A 17 g motor sits loose in the cradle of a small gearbox and must be held forward against its bulkhead with roughly 10 N, yet come out without tools. Take x along the motor from the gearbox's output axis. The cradle is 17.3 mm across. On each of its two opposite faces stands a hook 4.4 mm wide and 2.6 long, with its front face at x = 30.2 and its top 10.6 mm from the motor's axis. The motor's end cap is 15.1 mm thick with rounded shoulders and ends at x = 51. Its 9 mm rear boss ends at x = 52.5, with a turning 2 mm shaft standing 1.8 mm beyond. Indoor use; 20,000 a year.

Ten newtons on 17 g holds the motor against a knock of about 60 g. A stiff clip would lose that force with a few tenths of tolerance, so I use an elastic band in TPU, moulded as a U.

It is 1.2 mm thick and drawn 0.6 mm short. Over some 22 mm of leg that is under 3% stretch, which gives about 10 N in a soft grade when new. TPU held stretched relaxes, often by about a third, so the grade must give about 15 N when new to keep 10 N. That is to be confirmed on the chosen grade, new and after some weeks on the hooks. A tolerance of 0.3 mm still shifts the force by half, where a stiff clip would lose it all. For the stretch to become tension, the band must not bow at the end, so its inside corners have a 6 mm radius and lie on the cap's shoulders.

Each leg has a window 8 mm long and 4.8 wide that drops over its hook. A 4 mm hole clears the shaft. The band narrows from 10.5 mm by 3° a side toward the closed end, so the mould's faces shut on a taper and don't scrape.

The part in build123d (millimetres):

```python
"""Motor strap. Drawn free; stretched over the hooks, it pulls the motor against the bulkhead with about 10 N."""

from build123d import *

DRAFT, SHUT_OFF = 1, 3  # walls, and faces along which steel shuts on steel
BOX_W = 18.7
BOX_REAR = 26
CRADLE_W = 17.3
HOOK_X = 31.5
HOOK_L = 2.6
HOOK_W = 4.4
STRAP_T, STRAP_W, STRAP_START, STRAP_WINDOW, STRAP_STRETCH = 1.2, 10.5, 27.6, 8, 0.6
STRAP_CORNER = 6  # the strap lies on the end cap's shoulders, so that its stretch goes into tension
CAN_L = 20
CAP_L = 5
MOTOR_SHAFT_D = 2
REAR_BOSS_H = 1.5
MOTOR_END = BOX_REAR + CAN_L + CAP_L + REAR_BOSS_H


def strap_room():
    """What the strap goes round, in the plane of the output axis."""
    with BuildSketch(Plane.XZ, mode=Mode.PRIVATE) as room:
        Polygon((STRAP_START, -CRADLE_W / 2 - 0.25), (MOTOR_END, -CRADLE_W / 2), (MOTOR_END, CRADLE_W / 2), (STRAP_START, CRADLE_W / 2 + 0.25), align=None)
        fillet(room.vertices().group_by(Axis.X)[-1], STRAP_CORNER)
    return room.sketch


def strap_band():
    """The strap's width, which narrows from its hooks to the motor's end."""
    length = MOTOR_END + STRAP_T - STRAP_START
    with BuildPart(mode=Mode.PRIVATE) as band:
        with BuildSketch():
            with Locations((STRAP_START + length / 2, 0)):
                Trapezoid(STRAP_W, length, 90 - SHUT_OFF, rotation=-90)
        extrude(amount=BOX_W, both=True)
    return band.part


def strap_windows():
    """Right through both legs, for the hooks."""
    with BuildPart(mode=Mode.PRIVATE) as windows:
        with Locations((HOOK_X - HOOK_L / 2 + STRAP_STRETCH, 0, 0)):
            Box(STRAP_WINDOW, HOOK_W + 0.4, 4 * BOX_W, align=(Align.MIN, Align.CENTER, Align.CENTER))
    return windows.part


with BuildPart() as strap:
    with BuildSketch(Plane.YZ.offset(STRAP_START)):
        Rectangle(STRAP_W + 1, CRADLE_W + 2 * STRAP_T + 0.5)
    extrude(amount=MOTOR_END + STRAP_T - STRAP_START, taper=DRAFT / 2)
    fillet(strap.faces().sort_by(Axis.X)[-1].edges().sort_by(SortBy.LENGTH)[:2], STRAP_CORNER + STRAP_T)
    add(strap_band(), mode=Mode.INTERSECT)
    extrude(strap_room(), STRAP_W, both=True, mode=Mode.SUBTRACT)
    add(strap_windows(), mode=Mode.SUBTRACT)
    with Locations((MOTOR_END, 0, 0)):
        Cylinder(MOTOR_SHAFT_D, 4 * STRAP_T, rotation=(0, 90, 0), mode=Mode.SUBTRACT)

result = strap.part
```
